Eight of these per drone, 2,400 a year, hold the arms down in the hub. Taking the arm's axis as datum, the cap closes over a 30 mm thin-walled tube, ground +0/−0.1. Below it a fixed lower half ends 0.3 mm under the axis, with M3 threads 18 mm to each side. Above lies a flat deck with its underside at 20 mm; it is screwed down by M3 screws 11 mm to each side, and comes off while the arms stay clamped. At four of the eight, the tube has a 3.3 mm hole on top, in line with the cap's middle, by which it must be kept from turning; over the middle of these four caps the deck has a 6.5 mm hole. In the worst case the tube pushes the cap upwards with 553 N.

The cap must clamp without the deck, so it needs its own screws, sunk out of the deck's way. I profile it from 6061 bar, 44 mm wide and 8 mm along the arm, and do all the holes from the top.

Its underside stops 0.3 mm above the axis. The 0.6 mm gap to the lower half lets the 30 mm bore close on a tube at the small end of its tolerance. At 18 mm each side, a 3.4 mm hole has a 6 mm counterbore 7 mm deep, which buries an M3 cap head. The two screws share 553 N, under 280 N each.

The deck's threads at 11 mm are blind, 6.5 mm deep with the drill ending at 7.5, which leaves about 1 mm over the bore. A tapped M3 hole in the middle has 5 mm of thread. Where the tube has its hole, a screw through the cap enters it and stops the tube turning, and its 5.7 mm button head stands in the deck's 6.5 mm hole; in the other four caps the thread stays empty.

The model, in CadQuery:

```python
"""Clamp cap."""

import cadquery as cq

CLEAR = {2.5: 2.9, 3: 3.4}
PITCH = {2.5: 0.45, 3: 0.5, 6: 0.75}  # M6 is fine
ARM_D = 30
HUB_GAP = 40  # twice the height of the deck's underside above the arm's axis
CLAMP_W, CLAMP_T, CLAMP_PITCH, CLAMP_SPLIT = 44, 8, 36, 0.6
CAP_PITCH, CAP_TAP, CAP_BORE, CAP_SINK = 22, 6.5, 6, 7  # the deck's screws; the clamp screws' counterbores
CLAMP_H = (HUB_GAP - CLAMP_SPLIT) / 2


def clamp_half():
    """Half of an arm's clamp, above the tube's axis."""
    tube = cq.Workplane("YZ").circle(ARM_D / 2).extrude(CLAMP_T / 2, both=True)
    return (
        cq.Workplane("YZ")
        .moveTo(0, (CLAMP_SPLIT + CLAMP_H) / 2)
        .moveTo(0, CLAMP_SPLIT / 2 + CLAMP_H / 2)
        .rect(CLAMP_W, CLAMP_H)
        .extrude(CLAMP_T / 2, both=True)
        .cut(tube)
    )


cap = (
    clamp_half()
    .copyWorkplane(cq.Workplane("XY", origin=(0, 0, HUB_GAP / 2)))
    .rarray(1, CLAMP_PITCH, 1, 2)
    .cboreHole(CLEAR[3], CAP_BORE, CAP_SINK)
    .rarray(1, CAP_PITCH, 1, 2)
    .cboreHole(3 - PITCH[3], 3, CAP_TAP, CAP_TAP + 1)
    .pushPoints([(0, 0)])
    .hole(3)  # M3, for the screw that stops the tube turning
)

result = cap
```
